Twelve coils of a servo motor must be joined into a three-phase star and to three supply cores, in the space round the rear bearing. Design the carrier and its holes; the circuit is laid out separately. Datum: the motor axis and the tops of twelve plastic posts, on which it rests.

- Posts: every 30 degrees, one of them at the top of the motor, radius 25 to 25.9 mm, 4.2 mm wide.
- Coil tails: 24 of 0.6 mm wire, two to a coil, 22.8 mm out along the tooth and 3 mm to either side. They stand 2.2 mm above the posts.
- Supply cores: three of 0.75 mm², coming down from the top of the motor.
- Bearing housing in the middle: earthed, up to 31.6 mm across.
- Outer housing: earthed, inside radius 26.5 mm.
- Current: 2.75 A continuous, 8.6 A peak, from a 325 V bus; the winding runs 90 K above its surroundings, which is 130 °C in a 40 °C room.
- 20,000 a year.

Twenty-four joints by hand-laid wire would be slow and easy to get wrong, so a circuit board does the joining. FR4 of 1.6 mm spans the posts and leaves 0.6 mm of each tail standing above it to solder. Ordinary FR4 softens at 130 to 140 °C, which leaves no margin over a winding at 130 °C, so the board must be ordered in a high-Tg grade, 170 °C.

The ring is 52 mm outside, which covers the posts and clears the outer housing by 0.5 mm. Its 34 mm bore clears the bearing housing by 1.2 mm. The copper must keep back from both edges, since both neighbours are earthed.

The tails' positions come out evenly spaced, every 15 degrees on a 23 mm radius. Holes of 0.8 mm let all 24 wires of 0.6 mm enter together. The three supply cores get 1.3 mm holes at the top of the ring, at 75, 90 and 105 degrees, where the cores come down. On a 19.3 mm radius they stand 5 mm apart, inside the circle of tails.

The part in CadQuery (millimetres):

```python
"""Connection ring."""

import math
import cadquery as cq

SLOTS = 12
TAIL_AT = (22.8, 3)
RING_D = 52
RING_BORE = 34
RING_T = 1.6
TAIL_HOLE = 0.8
PHASE_R, PHASE_ANGLES, PHASE_HOLE = 19.3, (105, 90, 75), 1.3  # U, V, W


def turned(u, v, degrees):
    """The point (u, v), turned about the origin."""
    c, s = math.cos(math.radians(degrees)), math.sin(math.radians(degrees))
    return u * c - v * s, u * s + v * c


PHASE_HOLES = [turned(PHASE_R, 0, angle) for angle in PHASE_ANGLES]
TAIL_HOLES = [[turned(TAIL_AT[0], side * TAIL_AT[1], k * 360 / SLOTS) for side in (-1, 1)] for k in range(SLOTS)]

result = (
    cq.Workplane("XY")
    .circle(RING_D / 2)
    .circle(RING_BORE / 2)
    .pushPoints([hole for pair in TAIL_HOLES for hole in pair])
    .circle(TAIL_HOLE / 2)
    .pushPoints(PHASE_HOLES)
    .circle(PHASE_HOLE / 2)
    .extrude(RING_T)
)
```
